A telescopic lifting column has square aluminium tubes that slide inside each other. This part is the sliding face between them.

- It's carried by a 5 mm tube wall with two 7 mm holes, 16 mm apart, about the pad's centre.
- A 1.5 mm steel backing strip, cut to the pad's outline, lies between pad and wall. It has 7.4 mm holes over the wall's holes and 7 mm holes over the adjusting screws.
- Two M12 adjusting screws behind the strip, 76 mm apart on the same line, alone hold it off the wall. They are turned with a 5 mm key that must pass through the pad.
- The gap between tubes is 4 mm, strip included; keep some of it for adjustment.
- The narrowest tube face it runs on is flat over 98 mm. The pad's centre is 16 mm from the tube's end.
- Load up to 1.7 kN while sliding at 100 mm/s, and 3.8 kN for a moment when the arm starts or stops hard; dry and dusty.
- 1,600 a year.

The pad slides dry on aluminium, so I use acetal with 20% PTFE. At 1,600 a year with pegs on the back, it's moulded.

The 98 mm flat sets the length at 96 mm. With 28 mm of height and slanted edges, about 2,480 mm² faces the tube, but the load doesn't spread over all of it: the strip stands on its two screws and is too thin to carry between them. From each 12 mm screw the load widens through strip and pad to a circle of about 19 mm, less the 7 mm key hole: 245 mm², or 490 mm² for both. That gives 1,700 / 490 = 3.5 MPa while sliding and 3,800 / 490 = 7.8 MPa at the peak, which acetal bears. But 3.5 MPa at 0.1 m/s is 0.35 MPa·m/s, and plain acetal stands only about 0.12 in steady dry running. The PTFE roughly triples that and slows the wear, and the lift moves in strokes, not steadily. The pad still wears first at the screws, so they need resetting. Pad and strip together take 3.5 mm of the gap, leaving 0.5 mm for the screws to work in.

Two hollow pegs take the drag. They're 5.5 mm long, so after strip and gap they still reach 3.5 mm into the wall. They taper from 7.12 to 7.02 mm and press lightly into the 7 mm holes. That grip only holds the pad during assembly, as the next tube then shuts it in. The hollow keeps the peg walls near 1.7 mm, close to the 2 mm pad. Two 7 mm holes let the key through.

CAD program (CadQuery, mm):

```python
"""Glide pad. z = 0 lies on its gib. The pegs reach into the tube that carries it and take the drag; their grip is only for fitting, as the next tube shuts the pad in."""

import cadquery as cq

PAD = (96, 28, 2)
PAD_PEGS = 16
PEG_D = 7
GIB_SCREWS = 76
KEY_HOLE = 7

outline = cq.Sketch().rect(PAD[0], PAD[1]).vertices().fillet(3)
pad = cq.Workplane("XY").placeSketch(outline).extrude(PAD[2], taper=15)

peg = (
    cq.Workplane("XZ")
    .polyline([(1.9, -5.5), (PEG_D / 2 + 0.01, -5.5), (PEG_D / 2 + 0.06, 0), (1.8, 0)])
    .close()
    .revolve(360, (0, 0), (0, 1))
)
for x in (-PAD_PEGS / 2, PAD_PEGS / 2):
    pad = pad.union(peg.translate((x, 0, 0)))

result = (
    pad.faces(">Z")
    .workplane(origin=(0, 0, 0))
    .rarray(GIB_SCREWS, 1, 2, 1)
    .hole(KEY_HOLE)
)
```
